Belt drives run on both flat sides of a welding robot's forearm, close to the arc. Each side needs a cover, so 800 are needed a year; one design should serve left and right.

Datum: wrist axis on the side face; x measured back along the forearm.

- Forearm threads, M4: x 295 on the centre line; x 126 and x 58, each at ±31 mm.
- Pulleys Ø36, up to 18 mm high, at x 0 and at x 175 or 240.
- Motor plates 48 x 67 mm at x 175 or 240, with screw heads 8 mm high at ±28.5.
- A lug 16 mm wide and 18 mm high at x 138 to 142.
- A reducer flange Ø80 round x 0 must be covered.
- Spatter, knocks against fixtures, sliding hoses; IP54.

Hoses slide over this cover and spatter lands on it, so I want a rounded metal shell without corners. A356, sand cast on one core, gives that without a hard mould. The shape is symmetrical about its centre line, so the same casting fits both sides.

It stands 23 mm high with a 4 mm top, which leaves 19 mm inside: 1 mm over the lug and the pulleys. The outline is 78 mm wide along the belt and swells to a 46 mm radius round the wrist axis, to take in the reducer's flange. The crown's sides lean at 50° and its top edge is rounded, so a hose rides over the top. Where those sides meet the upright wall, 6 to 12 mm above the rim, a sharp edge would chafe the hoses, so it is rounded to 3 mm all round. That takes 0.3 mm off the corner and leaves the wall 4 mm thick.

The five screws sit in counterbores, on seats 9 mm above the rim, out of reach of knocks and sliding hoses. Their bosses merge into the wall, so the core has no thin slivers of sand. Only the rim is faced, for the gasket.

The model, in CadQuery:

```python
"""Side cover. The wrist axis is at x = 650 and x runs forward, so a place x back from the wrist is 650 - x here. The rim is z = 0, and the crown is up."""

import math
import cadquery as cq

M4_CLEAR = 4.5
FOREARM_L = 650
STOCK = 3
COVER_POINTS = [(355, 0), (524, 31), (524, -31), (592, 31), (592, -31)]
COVER_R, COVER_FROM, COVER_END_R, COVER_H, COVER_WALL, COVER_EDGE, COVER_BOSS = 39, 385, 46, 23, 4, 14, 11  # the left cover is as deep as the right one
COVER_TOP_R, COVER_SLOPE, COVER_SEAT = 25, 50, 9  # its flat crown, the lean of the crown's sides, and the height of the screws' seats
COVER_RIDGE = 3  # rounds the ridge where the crown's sides meet the wall, for the hoses


def side_cover_outline(less=0):
    r, end_r, blend = COVER_R - less, COVER_END_R - less, 40 + less
    blend_y = r + blend
    back = math.sqrt((end_r + blend) ** 2 - blend_y ** 2)
    blend_x = FOREARM_L - back
    share = end_r / (end_r + blend)
    end_x, end_y = FOREARM_L - back * share, blend_y * share
    return (
        cq.Workplane("XY", origin=(0, 0, -STOCK))
        .moveTo(COVER_FROM, -r)
        .lineTo(blend_x, -r)
        .tangentArcPoint((end_x, -end_y), relative=False)
        .threePointArc((FOREARM_L + end_r, 0), (end_x, end_y))
        .tangentArcPoint((blend_x, r), relative=False)
        .lineTo(COVER_FROM, r)
        .threePointArc((COVER_FROM - r, 0), (COVER_FROM, -r))
        .close()
    )


def side_cover_crown(less=0):
    slope, height = math.radians(COVER_SLOPE), COVER_H + STOCK - less
    r = COVER_TOP_R + (COVER_H + STOCK) * math.tan(slope) - less / math.cos(slope)
    return (
        cq.Workplane("XY", origin=(0, 0, -STOCK))
        .center((COVER_FROM + FOREARM_L) / 2, 0)
        .slot2D(FOREARM_L - COVER_FROM + 2 * r, 2 * r)
        .extrude(height, taper=COVER_SLOPE)
        .faces(">Z")
        .edges()
        .fillet(COVER_EDGE - less)
    )


def side_cover_skin():
    return (
        side_cover_outline()
        .extrude(COVER_H + 2 * STOCK, taper=2)
        .intersect(side_cover_crown())
        .edges()
        .filter(lambda e: all(0 < v.Z < COVER_H - COVER_EDGE / 2 for v in e.Vertices()))  # above the rim, and below the rounded top edge
        .fillet(COVER_RIDGE)
    )


def side_cover_room():
    room = side_cover_outline(COVER_WALL + 0.5).extrude(COVER_H + STOCK)
    for x, y in COVER_POINTS:
        boss = (
            cq.Workplane("XY", origin=(0, 0, -STOCK))
            .center(*((x, y + math.copysign(8, y)) if y else (x - 8, y)))
            .slot2D(16 + COVER_BOSS, COVER_BOSS, 90 if y else 0)
            .extrude(COVER_H + STOCK)
        )
        room = room.cut(boss)
    return room.intersect(side_cover_crown(COVER_WALL))


# What is milled off the rim of the casting
stock = cq.Workplane("XY").rect(1800, 1800).extrude(-4 * STOCK)

cover = side_cover_skin().cut(side_cover_room()).cut(stock)

result = (
    cover.copyWorkplane(cq.Workplane("XY", origin=(0, 0, COVER_H)))
    .pushPoints(COVER_POINTS)
    .cboreHole(M4_CLEAR, 8, COVER_H - COVER_SEAT)
)
```
